Two of these side pieces form the moving jaw frame of an animatronic head, so 40 are needed a year. Each turns on an 8 mm pin, the datum, through 20°. A 5 mm cross rod joins the pair 62 mm ahead of the pin and 7.5 below; a spring pulls it up with 20 N, and it rests against a rubber stop when the jaw is shut. A 1 mm steel cable with a crimped loop opens the jaw by pulling up behind the pin with about 31 N, at a lever of 38 mm. If the jaw is held shut, the servo stalls with 227 N in the cable (2.5 N m on a drum of 11 mm radius). In front, a 5 mm rod frame that carries the foam chin is attached to the outer faces. The chin, 48 mm deep at the pin, must hide from below all that lies ahead of the pin.

Forces are small: 31 N at the cable makes about 1.2 N m, a few MPa in any sensible plate. The stalled servo's 227 N makes 8.6 N m. Even if the front arm of one plate took it all, with a section modulus of 3 x 19² / 6 = 180 mm³, that would be 48 MPa, against a yield point of 235. Welding and handling set the thickness, so it is 3 mm S235, laser-cut.

The outline is a disc of 22 mm round the pin with an arm to each side. The front arm reaches 95 mm and is 19 mm deep, which gives the chin's rod a straight edge to be welded along and stays well inside the foam. The rear arm ends 6 mm past the centre of the cable's 3 mm eye.

The cross rod has its own 5 mm hole, but the two plates can still turn about it. A 3 mm rod through both cable eyes sets them in line for welding, and is then drawn out. The pin's hole is reamed to 8 mm after the frame is welded, so that the pin passes both plates. A hole that the laser cuts at this finished size would leave the reamer nothing to cut. So the laser cuts it at 7 mm, the size in the program, and it is drilled to 7.8 mm before reaming.

Only one plate takes the cable. Both have the eye all the same, so one shape serves left and right. The laser leaves the eye with sharp edges, which would fray the cable, so it is countersunk to 4 mm on both faces before the plates are welded.

The part in FreeCAD (millimetres):

```python
"""Jaw cheek. The hinge is the origin; the cable pulls the lever behind it."""

import math

import FreeCAD as App
import Part
from FreeCAD import Vector

PIN_CUT_D = 7  # as laser-cut; drilled to 7.8 and reamed to 8 after the frame is welded
BOSS_D = 22
CHEEK_T, JAW_DEPTH, JAW_REACH, JAW_BOLT, JAW_LEVER, CABLE_EYE_D = 3, 19, 95, (-62, -7.5), 38, 3
BOW_ROD = 5
EYE_SINK_D = 4  # countersink on both faces, so that the cable doesn't fray

points = [(0, 0), (-JAW_REACH, 0), (-JAW_REACH, -JAW_DEPTH), (0, -JAW_DEPTH), (JAW_LEVER + 6, -5), (JAW_LEVER + 6, 5), (0, BOSS_D / 2 - 1)]
outline = Part.makePolygon([Vector(x, y, 0) for x, y in points + points[:1]])
cheek = Part.Face(outline).extrude(Vector(0, 0, CHEEK_T))

# Round the upright edges that stand clear of the boss
corners = [
    e for e in cheek.Edges
    if e.BoundBox.ZLength > CHEEK_T / 2 and math.hypot(e.CenterOfMass.x, e.CenterOfMass.y) > BOSS_D / 2
]
cheek = cheek.makeFillet(2, corners)
cheek = cheek.fuse(Part.makeCylinder(BOSS_D / 2, CHEEK_T)).removeSplitter()

for d, at in ((PIN_CUT_D, (0, 0)), (BOW_ROD, JAW_BOLT), (CABLE_EYE_D, (JAW_LEVER, 0))):
    cheek = cheek.cut(Part.makeCylinder(d / 2, CHEEK_T + 2, Vector(*at, -1)))

# The eye's two rims are the smallest circles
rims = [e for e in cheek.Edges if isinstance(e.Curve, Part.Circle) and abs(e.Curve.Radius - CABLE_EYE_D / 2) < 1e-6]
cheek = cheek.makeChamfer((EYE_SINK_D - CABLE_EYE_D) / 2, rims)

result = cheek
Part.show(result)
```
